Inside a three-jaw chuck, this part turns the key's motion into equal travel of all jaws. Depths count backward from the floor of its room, which is 164.6 mm across round a hub of 87.8 mm. Through the floor reach the jaws' teeth: 4.35 mm thick, 4.8 mm deep, 9 mm apart, and shifted outward by 3 mm from jaw to jaw, anticlockwise seen from the front. One turn must move the jaws 9 mm, and they must stay put when the key is released.

Three 12-tooth bevel pinions drive it at 6 : 1. Their axes lie 28 mm deep and point at the chuck's axis; module is 2.25 at 81 mm radius, pressure angle 25 degrees, face width 24 mm inward. A fixed ring, 44.2 to 53 mm from the axis, ends at 16.2 mm depth. The key gives one pinion 110 N m, and total grip is about 31 kN. It runs in grease, and 600 are made a year.

The front carries a spiral rib of 9 mm pitch, 4.4 mm wide and 5 mm high. The gap of 4.6 mm gives the jaws' teeth 0.25 mm of play. The rib makes three and a half turns, from about 47 to 78 mm radius. Its slope is 9 / (2π × 47), under 2 degrees, so grip can't turn it back.

The back has 72 bevel teeth. They taper toward the pinions' common apex, so each gap can be milled in straight passes. At the rim, about 6.5 mm of steel remains between the tooth roots and the spiral's floor.

The rim, 164.57 mm across, centres the scroll with 0.03 mm of play, and the 88 mm bore stays free of the hub. A flat at 16 mm depth runs under the fixed ring with 0.2 mm of float.

I use 42CrMo4, milled to size and then nitrided. Nitriding gives a hard surface with little distortion, so the spiral needs no grinding; only rim and top are ground.

CAD program (build123d, mm):

```python
"""Scroll. z = 0 is the top of the spiral; the bevel teeth are on the back."""

from math import cos, pi, radians, sin, tan
from build123d import *

PINION_ANGLES = (270, 30, 150)
ROOM_D = 164.6
FLOOR = 22
HUB_D = 88
SCROLL_PLAY = 0.03
SCROLL_HUB, SCROLL_PITCH, SPIRAL_W, SPIRAL_H, SPIRAL_START, SPIRAL_ARCS = 16, 9, 4.4, 5, 47.5, 21
BEVEL_MODULE, SCROLL_TEETH, PINION_TEETH, BEVEL_ANGLE, BEVEL_BACKLASH = 2.25, 72, 12, 25, 0.3
BEVEL_ADDENDUM, BEVEL_SHIFT, BEVEL_CLEAR, BEVEL_W = 0.9, 0.15, 0.2, 24  # stub teeth, in modules; face width
PINION_Z = 50
SCROLL_D = ROOM_D - SCROLL_PLAY  # its rim is ground to suit its own body
BEVEL_R, PINION_R = BEVEL_MODULE * SCROLL_TEETH / 2, BEVEL_MODULE * PINION_TEETH / 2
PINION_TIP = PINION_R + (BEVEL_ADDENDUM + BEVEL_SHIFT) * BEVEL_MODULE
SCROLL_TIP = PINION_R - (BEVEL_ADDENDUM - BEVEL_SHIFT) * BEVEL_MODULE
APEX, BEVEL_CUT = FLOOR - PINION_Z, (BEVEL_R - BEVEL_W - 1, BEVEL_R + 2)


def polar(radius, angle, centre=(0, 0)):
    return centre[0] + radius * cos(radians(angle)), centre[1] + radius * sin(radians(angle))


def slope(angle):
    return tan(radians(angle))


def radial(angle, radius, z):
    """A place whose z points away from the axis and whose y points to the front."""
    return Plane((*polar(radius, angle), z), (*polar(1, angle + 90), 0), (*polar(1, angle), 0)).location


def chamfered(points):
    """The corners (r, z) of a turned section; a third number is a chamfer."""
    corners = []
    for before, (r, z, *size), after in zip(points[-1:] + points, points, points[1:] + points[:1]):
        for other in (before, after) if size else ():
            corners.append(tuple(Vector(r, z) + Vector(other[0] - r, other[1] - z).normalized() * size[0])[:2])
        corners += [] if size else [(r, z)]
    return corners


def turned(points):
    with BuildPart() as body:
        with BuildSketch(Plane.XZ):
            Polygon(*chamfered(points), align=None)
        revolve()
    return body.part


def spiral_arc(k):
    """Centre and radius of the k-th sixth of a turn, along the middle of the scroll's rib."""
    step = SCROLL_PITCH / 6
    return polar(step, 60 * k + 120), SPIRAL_START + k * step


SCROLL = [
    (HUB_D / 2, -SPIRAL_H), (SCROLL_D / 2, -SPIRAL_H), (SCROLL_D / 2, APEX + SCROLL_TIP * SCROLL_D / 2 / BEVEL_R),
    (BEVEL_R - BEVEL_W, APEX + SCROLL_TIP * (1 - BEVEL_W / BEVEL_R)), (BEVEL_R - BEVEL_W, -SCROLL_HUB), (HUB_D / 2, -SCROLL_HUB),
]
PINION_TOOTH = BEVEL_MODULE * (pi / 2 + 2 * BEVEL_SHIFT * slope(BEVEL_ANGLE))
SCROLL_ROOT = PINION_TIP + BEVEL_CLEAR * BEVEL_MODULE


def scroll_flank(y):
    """Half the width of a gap between the scroll's teeth, y away from the pinion's axis."""
    return (PINION_TOOTH + BEVEL_BACKLASH / 2) / 2 - (y - PINION_R) * slope(BEVEL_ANGLE), y


flank = [scroll_flank(SCROLL_TIP - 1), scroll_flank(SCROLL_ROOT)]
space = radial(0, 0, APEX) * ConvexPolyhedron([Vector(side * x, y, BEVEL_R) * z / BEVEL_R for x, y in flank for side in (-1, 1) for z in BEVEL_CUT])
with BuildPart() as scroll:
    add(turned(SCROLL))
    with PolarLocations(0, SCROLL_TEETH, PINION_ANGLES[0]):
        add(space, mode=Mode.SUBTRACT)
    with BuildSketch():
        with BuildLine():
            for k in range(SPIRAL_ARCS):
                CenterArc(*spiral_arc(k), 60 * k, 60)
            offset(amount=SPIRAL_W / 2)
        make_face()
    extrude(amount=-SPIRAL_H)

result = scroll.part
```
